- It carries a robot's head of 2.7 kg on a level tilt shaft, and turns with the neck.
- Datum: shoulder of the vertical neck shaft, on its axis.
- Neck shaft: 25 mm across, reaching 15.5 up, with M4 cross threads at 10. Cables leave its bore and pass out to the front.
- Tilt axis at height 72: two flanged bearings, 8 x 22 x 7, flange 1.5, outer faces 55 mm apart.
- Between them turns a clutch 32 wide and 43 across.
- Worm drive bolted behind: face 15 back, M3 at 22 either side, heights 38 and 93.
- Angle sensor on the right side: M3 at 8 before and behind the axis, height 50.
- Stop pin on the left, 6 m6: 8 ahead, height 92; loaded with 280 N, 49 mm from the centre.
- Neck covers: M3 at 20 either side, height 5, front and back faces 15 mm from the axis.
- A visitor's shove: 50 N sideways at the head.
- 100 pieces yearly.

Both tilt bearings must lie on one line, and the worm's mesh depends on the rear face. A bent bracket would not hold that without adjustment, so I mill the yoke from one block of 6061 and ream both bearing seats in one pass.

It is a U, 52 mm wide, 30 deep and 98 high. With the bearing flanges outside, 52 gives the 55 mm asked for. The 8 mm cheeks leave 36 mm for the clutch. The slot's floor is at 20 mm, some 30 mm below the clutch, which gives the cables room to turn forwards.

A 50 N shove on one cheek makes 50 x 52 / 320 mm³ = 8 MPa. The stop pin asks more: 280 N on a lever of 27 mm presses its hole's edge with about 160 MPa, against a yield of 275.

The base is bored for the shaft and crossed by two screws with spot-faced seats.

The part in CadQuery (millimetres):

```python
"""Yoke. z counts from the floor the robot stands on: the neck shaft's shoulder, datum of the brief, lies at z = 828. The front faces -y."""

import math
import cadquery as cq

SIDES = (-1, 1)  # left and right as a visitor sees them
LEAD_IN = 0.5
TILT_Z = 900
TAP_DRILL = {2: 1.6, 3: 2.5, 4: 3.3, 5: 4.2}
PAN_BEARING = (25, 42, 9)
TILT_BEARING = (8, 22, 7)
YOKE_Z0 = 828
YOKE_SLOT_Z = 848
YOKE_Z1 = 926
YOKE_W = 52
YOKE_D = 30
CHEEK_T = 8
CASE_Z0 = 861
SPOT_FACE = 2
TILT_STOP = (-8, 920)
STOP_PIN_SEAT = 5.98


def tapped(m, points, y, depth):
    """Blind threads, with the tap drill's run-out."""
    face = cq.Workplane("XZ", origin=(0, y, 0)).pushPoints(points)
    thread = face.circle(m / 2).extrude(math.copysign(depth, y))
    drill = face.circle(TAP_DRILL[m] / 2).extrude(math.copysign(depth + 0.6 * m, y))
    return thread.union(drill)


def twice(points):
    return [(s * x, y) for s in SIDES for x, y in points]


CASE_BOLTS = twice([((YOKE_W - CHEEK_T) / 2, z) for z in (CASE_Z0 + 5, YOKE_Z1 - 5)])
SENSOR_SCREWS = [(y, TILT_Z - 22) for y in (-8, 8)]
COLLAR_SCREWS = twice([(20, YOKE_Z0 + 5)])

w, d = YOKE_W / 2, YOKE_D / 2

slot = (
    cq.Workplane("XY", origin=(0, 0, YOKE_SLOT_Z))
    .box(YOKE_W - 2 * CHEEK_T, YOKE_D, YOKE_Z1 - YOKE_SLOT_Z, centered=(True, True, False))
    .faces("<Z")
    .edges("|Y")
    .fillet(7)
)
tilt_bore = cq.Workplane("YZ").center(0, TILT_Z).circle(TILT_BEARING[1] / 2).extrude(w, both=True)
pan_bore = (
    cq.Workplane("XY", origin=(0, 0, YOKE_Z0))
    .circle(PAN_BEARING[0] / 2)
    .extrude(YOKE_SLOT_Z - YOKE_Z0 + 5)
)

yoke = (
    cq.Workplane("XY", origin=(0, 0, YOKE_Z0))
    .box(YOKE_W, YOKE_D, YOKE_Z1 - YOKE_Z0, centered=(True, True, False))
    .cut(slot)
    .cut(tilt_bore)
    .cut(pan_bore)
    .faces("<X or >X or <Z")
    .edges("%CIRCLE")
    .chamfer(LEAD_IN)
)

yoke = yoke.cut(cq.Workplane("YZ").center(0, YOKE_Z0 + 10).circle(4.1 / 2).extrude(w, both=True))
for side in SIDES:
    yoke = yoke.cut(
        cq.Workplane("YZ", origin=(side * w, 0, 0))
        .center(0, YOKE_Z0 + 10)
        .circle(8 / 2)
        .extrude(-side * SPOT_FACE)
    )

yoke = yoke.cut(
    cq.Workplane("YZ", origin=(-w, 0, 0))
    .pushPoints([TILT_STOP])
    .circle(STOP_PIN_SEAT / 2)
    .extrude(CHEEK_T)
)
yoke = yoke.cut(
    cq.Workplane("YZ", origin=(w, 0, 0))
    .pushPoints(SENSOR_SCREWS)
    .circle(3 / 2)
    .extrude(-CHEEK_T)
)

result = (
    yoke.cut(tapped(3, CASE_BOLTS, d, 10.5))
    .cut(tapped(3, COLLAR_SCREWS, -d, 8.5))
    .cut(tapped(3, COLLAR_SCREWS, d, 8.5))
)
```
